A hinged lid holds plastic boxes in their nest while screws are driven. Two of these pieces travel under the lid and hold its free part at the right height, with or without boxes.

- When shut, the lid's underside is 35 mm above the nest's flat acetal top.
- The lid is 5 mm laminate, with a countersunk hole for an M3 x 10 screw from above at each place.
- Both places are 119 mm from the hinge's axis. The lid's drive gives up to 1 N m, which with the lid's weight puts about 10 N here at every closing.
- The nearest box wall is 10 mm from the piece's axis.
- The foot lands on the nest thousands of times a week and must not mark it.
- Needed: 1,200 a year.

The length is the function: 35 mm, square at both ends, so that the lid lies level. The rest can be plain bar. I take 8 mm bright stainless, which is used at its drawn diameter, so only the ends are turned. It stays 6 mm clear of the nearest box.

Ten newtons on a foot 7 mm across is 0.3 MPa, which acetal bears without a mark. The foot's edge has a 0.5 mm chamfer, so it doesn't cut into the nest if the lid comes down slightly askew.

The upper end is flat and seats against the laminate over its full 8 mm. Its M3 thread is 6.5 mm deep, and the drill goes 1 mm further. The lid takes up 5 mm of the 10 mm screw, so 5 mm engages and the screw can't bottom before it pulls tight. Grade 303 cuts and taps cleanly.

The part in CadQuery (millimetres):

```python
"""Lid pin."""

import cadquery as cq

LAMINATE = 10
PILLAR = (10, 20)
TIER_Z = 2 * LAMINATE + PILLAR[1]
NEST_Z = (TIER_Z + LAMINATE, TIER_Z + LAMINATE + 8)
LID_Z = (93, 98)

LID_PIN_LENGTH, LID_PIN_TAP = LID_Z[0] - NEST_Z[1], 6.5
LID_PIN_PROFILE = [(0, 0), (3.5, 0), (4, 0.5), (4, LID_PIN_LENGTH), (0, LID_PIN_LENGTH)]

result = (
    cq.Workplane("XZ")
    .polyline(LID_PIN_PROFILE)
    .close()
    .revolve(360, (0, 0, 0), (0, 1, 0))
    .faces(">Z")
    .workplane(origin=(0, 0, LID_PIN_LENGTH))
    .cboreHole(2.5, 3, LID_PIN_TAP, LID_PIN_TAP + 1)
)
```
